Four of these carry the motors of a racing quadcopter, at 45 degrees to its fore-and-aft axis. Lengths run along the arm from the craft's centre; offsets are toward that axis.

- Motor axis at 105 mm: M3 holes on 16 to 19 mm circles, a shaft clip underneath, body 28 mm across.
- Clamped between two plates by an M3 bolt at 31.1 mm. An M3 electronics bolt at 21.6 mm must stay in place while the arm is changed.
- An M3 foot screw of the camera cage at 30.4 mm, offset 13.4 mm, with a 5.7 mm head.
- Neighbouring arms meet it on the craft's two axes.
- At the tail, a connector holder grips edges 8.8 mm from the fore-and-aft axis, which end 36.5 mm behind the centre. Live joints between them, ±6.3 mm wide and tapering to a point 12.7 mm behind the centre, need 2.5 mm of room.
- Thrust 12 N upward. Arms break in crashes, so spares must be cheap.
- 2,000 a year, one shape for all four corners.

A cheap spare points to one flat piece: 4 mm phenolic laminate, routed with the fibres lengthwise. Being flat, it serves the opposite hand when turned over.

The neck is 15 mm wide. The worst section is near the heel, about 15.7 mm wide and 58 mm from the motor: 12 × 58 / 42 ≈ 17 MPa. The arm lifts about 2 mm at full thrust, which I accept for the price.

The outer end widens round four radial slots, 3.2 mm wide, which cover both bolt circles and keep at least 3 mm of sheet outside them. An 8 mm hole clears the shaft clip. The tip runs 20 mm past the motor axis, so it strikes before the 14 mm radius of the motor does.

Inboard, a heel on one side takes the foot screw and leaves 1.6 mm beside its hole, with the whole head supported. A bay behind it clears the joints. The root is forked by an open slot, so the arm slides off the electronics bolt. Its flanks stop 0.02 mm short of the axes and butt against the neighbours.

The model, in CadQuery:

```python
"""Arm."""

from math import cos, radians, sin, sqrt
import cadquery as cq

M3_CLEAR = 3.2
ARM_T = 4
BOLT_SQUARE = 44
STACK_SQUARE = 30.5  # standard flight controller stack, M3
DIAGONAL = 210
REACH = DIAGONAL / 2
ARM_ANGLE = 45
NECK_W = 15
FLARE_AT, FLARE_R = 79.5, 45  # where the neck widens into the motor pad
CHEEK_AT, CHEEK_W, CHEEK_R = 106.7, 29.4, 15  # the pad's width at its corners, before rounding
POINT_AT, TIP_R = 134.2, 8
SHAFT_HOLE = 8
MOTOR_BOLTS = (16, 19)  # standard base of 22xx and 23xx motors, M3
HEEL_END, HEEL_R, HEEL_CORNER_R = 36.5, 20, 0.5
HEEL_GAP = 17.6  # the heels reach in past the camera cage's two hoops, to leave laminate round each foot screw and under its head
CROTCH = 9.5  # neighbouring roots part this far ahead of the centre
BAY = (HEEL_GAP / 2, 14.2, 4)  # corner (x, y, radius) of the bay that keeps the laminate 2.5 from the connector's joints
PRONG_END, PRONG_R = 4, 0.5  # the root is forked round the stack bolt
ROOT_PLAY = 0.02  # the roots butt against each other
HOOP_T = 5
HOOP_GAP = 19
HOOP_X = (HOOP_GAP + HOOP_T) / 2
FOOT_Y = 31  # a screw comes up through each heel


def rounded(corners, thickness):
    """A plate inside the corners (x, y, radius)."""
    plate = cq.Workplane().polyline([corner[:2] for corner in corners]).close().extrude(thickness)
    for x, y, radius in corners:
        if radius:
            corner = cq.selectors.NearestToPointSelector((x, y, thickness / 2))
            plate = plate.edges("|Z").edges(corner).fillet(radius)
    return plate


def on_arm(x, y):
    """A point of the frame's front right quarter, along and across that arm."""
    a = radians(ARM_ANGLE)
    return x * cos(a) + y * sin(a), y * cos(a) - x * sin(a)


half, blade = NECK_W / 2, [(FLARE_AT, NECK_W / 2, FLARE_R), (CHEEK_AT, CHEEK_W / 2, CHEEK_R)]
spread = half * sqrt(2)  # where the neck's edges cross the frame's axes
prong = PRONG_END - ROOT_PLAY * sqrt(2)
corners = [(PRONG_END, -prong, PRONG_R), (*on_arm(spread + ROOT_PLAY, ROOT_PLAY), 0), *[(u, -v, r) for u, v, r in blade],
           (POINT_AT, 0, TIP_R), *blade[::-1], (*on_arm(HEEL_END - spread, HEEL_END), HEEL_R),
           (*on_arm(HEEL_GAP / 2, HEEL_END), HEEL_CORNER_R), (*on_arm(*BAY[:2]), BAY[2]),
           (*on_arm(ROOT_PLAY, CROTCH), 0), (PRONG_END, prong, PRONG_R)]

motor_holes = (
    cq.Workplane(origin=(REACH, 0, 0))
    .circle(SHAFT_HOLE / 2)
    .polarArray(sum(MOTOR_BOLTS) / 4, ARM_ANGLE, 360, 4)
    .slot2D((MOTOR_BOLTS[1] - MOTOR_BOLTS[0]) / 2 + M3_CLEAR, M3_CLEAR)
    .extrude(ARM_T)
)
screw_holes = (
    cq.Workplane()
    .pushPoints([on_arm(BOLT_SQUARE / 2, BOLT_SQUARE / 2), on_arm(HOOP_X, FOOT_Y)])
    .circle(M3_CLEAR / 2)
    .extrude(ARM_T)
)
# the arm slides off its stack bolt
stack_slot = cq.Workplane().slot2D(STACK_SQUARE * sqrt(2) + M3_CLEAR, M3_CLEAR).extrude(ARM_T)

result = rounded(corners, ARM_T).cut(motor_holes).cut(screw_holes).cut(stack_slot)
```
